This shaft carries a capstan's rope drum and brings it its torque. Along z, measured from the drum's lower edge toward the motor, it meets the aluminium drum hub (-83 to -42, module 1 spline with 32 teeth, 30.5 mm bore, opened to 35 mm from -83 to -77 for a 29 x 3.5 O-ring that seals on the shaft), an 8 mm washer and M20 x 1.5 nut in front of the hub, a 35 mm bore seal sleeve (-42 to -29, with a 35 x 2 O-ring in its bore), an NJ207 bearing (35 x 72 x 17, from -29), a 35 mm bore gear (9 to 47) with two opposed 10 x 8 x 36 keys centred at 28 and a circlip behind, and an NJ202 (15 x 35 x 11, from 109). At stall it sees 580 N m, 9,810 N of rope pull at z = -69 from any side, and 12.3 kN from the gear at z = 35. Salt spray reaches the drum end; the rest runs in grease. We make 2,000 a year.

Salt near the drum and high bending call for a hardenable stainless steel: 420, turned, hobbed, hardened and ground.

A 42 mm collar is the thickest place, and every part slides on from its own end. The collar takes the nut's clamping force through hub, sleeve and bearing ring. The 29.4 mm stem ends 1 mm behind the washer, so the nut clamps the hub and not the shaft. A relief lets the M20 thread run out.

The hardest section is under the gear. With rope and tooth forces opposed, the rear bearing carries 8.6 kN, and 8.6 kN × 79.5 mm = 683 N m. Over the twice-keyed 35 mm section, about 2,900 mm³, that bends at some 235 MPa, which hardened and tempered 420 bears. Behind the gear the shaft steps to 30, 20 and 15 mm as the moment falls toward the rear bearing.

CAD program (FreeCAD, mm):

```python
"""Output shaft."""

import FreeCAD as App
import Part
from FreeCAD import Vector
from math import acos, cos, degrees, radians, sin, tan


def polar(r, angle):
    return Vector(r * cos(radians(angle)), r * sin(radians(angle)), 0)


JOURNAL = 0.01
SPLINE = (1, 32, 0)
BACKLASH = 0.08  # off each gear's teeth
B202, B207 = (15, 35, 11), (35, 72, 17)  # ISO 15 bearings, ball or roller
J15, J35 = (size[0] + JOURNAL for size in (B202, B207))
WHEEL_KEY, TWINS = (10, 8, 36, 5, 35, 28), (0, 180)  # the output wheel takes two, for the stall torque
CLIP35 = (33, 1.5, 3.9, 5.6)
HUB_FRONT = -83
HUB_BACK = -42
THREAD_D = 20
SHAFT_END = -104
MOUTH_END = -77
STEM_D = 29.4
SPLINE_END = -53.5
NOSE_SEAT = -29
REAR_SEAT = 109
WHEEL_HUB = 9
WHEEL_BACK = 47
SHAFT_BACK = REAR_SEAT + B202[2]
ORIGIN, Z_AXIS = Vector(0, 0, 0), Vector(0, 0, 1)


def stepped(start, *steps, lead=0.5):
    """Corners (r, z) of a shaft of steps (diameter, to z), its ends chamfered by lead; a step may add its own chamfers, front and back."""
    outline = [(0, start)]
    for k, (d, end, *own) in enumerate(steps):
        front, back = own or (lead * (k == 0), lead * (k == len(steps) - 1))
        outline += dict.fromkeys([(d / 2 - front, start), (d / 2, start + front), (d / 2, end - back), (d / 2 - back, end)])
        start = end
    return [*outline, (0, start)]


def tip_d(gear):
    return gear[0] * (gear[1] + 2 + 2 * gear[2])


def root_r(gear):
    return tip_d(gear) / 2 - 2.25 * gear[0]


def tangent_arc(edge, start, end):
    """An arc from start to end that runs on smoothly from the end of edge."""
    chord = end - start
    way = edge.tangentAt(edge.LastParameter).normalize() + chord / chord.Length
    middle = start + way * (chord.Length / way.dot(way))
    return Part.Arc(start, middle, end).toShape()


def tooth_gaps(gear, start, end):
    """What the hob cuts from a blank: 20 degree involute gaps, with a tooth on +x."""
    m, teeth, shift = gear
    base, root, tip = m * teeth / 2 * cos(radians(20)), root_r(gear), tip_d(gear) / 2 + 0.1
    involute = lambda a: degrees(tan(a) - a)
    half = 90 / teeth - degrees((2 * shift * m * tan(radians(20)) - BACKLASH) / (m * teeth)) - involute(radians(20))
    low = max(base, root + 0.4 * m)
    flank = [polar(r, half + involute(acos(base / r))) for r in (low, (low + tip) / 2, tip)]
    foot = polar(root, half + involute(acos(base / low)) - degrees(0.3 * m / root))
    side = Part.Arc(flank[2], flank[1], flank[0]).toShape()
    edges = [
        Part.LineSegment(Vector(tip + 1, 0, 0), flank[2]).toShape(),
        side,
        tangent_arc(side, flank[0], foot),
    ]
    edges += [edge.mirror(ORIGIN, Vector(0, 1, 0)) for edge in edges]
    edges.append(Part.LineSegment(foot, Vector(foot.x, -foot.y, 0)).toShape())
    profile = Part.Face(Part.Wire(Part.sortEdges(edges)[0]))
    gap = profile.extrude(Vector(0, 0, end - start)).translated(Vector(0, 0, start))
    return [gap.rotated(ORIGIN, Z_AXIS, (k + 0.5) * 360 / teeth) for k in range(teeth)]


def shaft_keyway(key):
    """The key's seat, on the +x side of its shaft."""
    floor, r = key[4] / 2 - key[3], key[0] / 2
    low, high = key[5] - key[2] / 2, key[5] + key[2] / 2
    a, b = Vector(floor, -r, low + r), Vector(floor, r, low + r)
    c, d = Vector(floor, r, high - r), Vector(floor, -r, high - r)
    slot = Part.Wire([
        Part.Arc(a, Vector(floor, 0, low), b).toShape(),
        Part.LineSegment(b, c).toShape(),
        Part.Arc(c, Vector(floor, 0, high), d).toShape(),
        Part.LineSegment(d, a).toShape(),
    ])
    return Part.Face(slot).extrude(Vector(key[1], 0, 0))


def groove(outer_d, inner_d, start, end):
    """A ring about z, to cut a groove down to inner_d."""
    base = Vector(0, 0, start)
    return Part.makeCylinder(outer_d / 2, end - start, base).cut(Part.makeCylinder(inner_d / 2, end - start, base))


SLEEVE_SEAT = B207[0] - 0.05
WHEEL_SEAT = WHEEL_KEY[4] - 0.02
OUTPUT_SHAFT = stepped(SHAFT_END, (THREAD_D, HUB_FRONT + 1), (STEM_D, MOUTH_END, 0.6, 0), (tip_d(SPLINE), SPLINE_END, 0.6, 0), (STEM_D, HUB_BACK),
                       (SLEEVE_SEAT, NOSE_SEAT + 0.5, 0.6, 0), (J35, NOSE_SEAT + B207[2]), (42, WHEEL_HUB),
                       (WHEEL_SEAT, WHEEL_BACK + 5), (30, REAR_SEAT - 12), (20, REAR_SEAT), (J15, SHAFT_BACK), lead=1)

corners = [Vector(r, 0, z) for r, z in OUTPUT_SHAFT]
shaft = Part.Face(Part.makePolygon(corners + corners[:1])).revolve(ORIGIN, Z_AXIS, 360)
shaft = shaft.cut(groove(40, CLIP35[0], WHEEL_BACK, WHEEL_BACK + CLIP35[1] + 0.1))
for turn in TWINS:
    shaft = shaft.cut(shaft_keyway(WHEEL_KEY).rotated(ORIGIN, Z_AXIS, turn))
shaft = shaft.cut(tooth_gaps(SPLINE, MOUTH_END, SPLINE_END))
shaft = shaft.cut(groove(22, THREAD_D - 2.2, HUB_FRONT - 2, HUB_FRONT + 1))  # thread relief

result = shaft.removeSplitter()
Part.show(result)
```
